Each side of a dolly wheel with a motor inside is closed by a cover that also carries the wheel's bearing, 720 a year in all. Distances are from the wheel's middle plane. The rim ends at 23 mm, with a bore of 112 mm and six M4 threads on a 125 mm circle. Inside, a ring gear ends at 21 mm and a fixed planet carrier, 74 mm across, at 25.8 mm. The sealed bearing, 25 × 37 × 7 mm, starts at 26.5 mm, and the fork's nearest face is at 35.5 mm. The cover must also press a rubber tyre's bead, which reaches out to 148.4 mm diameter and stands 1 mm proud of the rim. The wheel carries 105 N, and 53 N sideways at a 105 mm radius.

The bearing must run true to the rim, so I turn bearing seat and spigot in one clamping, from 6061. The spigot is 111.95 mm for the 112 mm bore. It reaches in to 21.2 mm, 0.2 mm from the ring gear, which therefore can't wander out.

The outer disc is 148 mm across and 3 mm thick. It covers the tyre's bead and squeezes it down to the rim's face. Countersunk M4 screws leave the outside flush.

Towards the middle the cover steps out to pass the planet carrier with 0.7 mm to spare, and is 4.5 mm thick there. The seat takes the full 7 mm of bearing, and a 1 mm lip stops it on the outside. The lip ends at 34.5 mm, 1 mm from the fork. The side force tilts the wheel with 53 N × 105 mm = 5.6 N m; two covers, with bearings 60 mm apart, hold that with 93 N each.

The part in FreeCAD (millimetres):

```python
"""Wheel cover."""

import math
import FreeCAD as App
import Part
from FreeCAD import Vector

LEAD = 0.4  # lead-in chamfer of seats and shaft ends
SLIP = 0.05
SEAT_N7 = 0.01
CLEAR = {2.5: 2.9, 3: 3.4, 4: 4.5, 5: 5.5, 6: 6.6}  # clearance holes, ISO 273
SINK = 2.24  # countersink of ISO 10642, in screw diameters
BEARINGS = {  # bore, outside, width, outside of the inner ring
    686: (6, 13, 5, 8.2), 688: (8, 16, 5, 10.6), 6800: (10, 19, 5, 12.9), 6801: (12, 21, 5, 14.9), 6805: (25, 37, 7, 28.8),
    71805: (25, 37, 7, 28.8)}
RIM_W = 23
RIM_BORE = 112
COVER_PCD = 125
WHEEL_COVER = ((74, 26), (49, 26), (41, 31), (26, 31), (24, 34.5))
WHEEL_BEARING_Y = 26.5
GEAR_Y = (13, 21)


def polar(r, angle, about=(0, 0)):
    return (about[0] + r * math.cos(math.radians(angle)), about[1] + r * math.sin(math.radians(angle)))


def ring_of(pcd, count, start=0, about=(0, 0)):
    return [polar(pcd / 2, start + 360 * k / count, about) for k in range(count)]


def seat_d(bearing):
    return BEARINGS[bearing][1] - SEAT_N7


def on_level(points, z):
    return [Vector(x, y, z) for x, y in points]


def half_section(*points):
    """(radius, z) corners of a piece that is turned about z."""
    corners = [Vector(r, 0, z) for r, z in points]
    return Part.Face(Part.makePolygon(corners + corners[:1]))


def turned(*points):
    return half_section(*points).revolve(Vector(0, 0, 0), Vector(0, 0, 1), 360)


def holes(shape, points, d, depth, sink):
    """Holes down from points on a face, with a countersink's diameter."""
    cutter = turned((0, 0), (sink / 2, 0), (d / 2, -(sink - d) / 2), (d / 2, -depth), (0, -depth))
    for p in points:
        shape = shape.cut(cutter.translated(p))
    return shape


COVER_SCREWS = ring_of(COVER_PCD, 6, 90)


def make_wheel_cover():
    seat, spigot, y = seat_d(6805) / 2, (RIM_BORE - SLIP) / 2, WHEEL_BEARING_Y
    (r, face), top = WHEEL_COVER[0], WHEEL_COVER[-1][1]
    cover = turned((r, RIM_W), (r, face - 0.5), (r - 0.5, face), *WHEEL_COVER[1:], (seat - 2, top), (seat - 2, y + 7), (seat, y + 7),
                   (seat, y + LEAD), (seat + LEAD, y), (43, y), (48, RIM_W + 0.4), (spigot - 2.5, RIM_W + 0.4), (spigot - 2.5, GEAR_Y[1] + 0.2),
                   (spigot - LEAD, GEAR_Y[1] + 0.2), (spigot, GEAR_Y[1] + 0.2 + LEAD), (spigot, RIM_W))
    return holes(cover, on_level(COVER_SCREWS, face), CLEAR[4], 3, sink=4 * SINK)


result = make_wheel_cover()
Part.show(result)
```
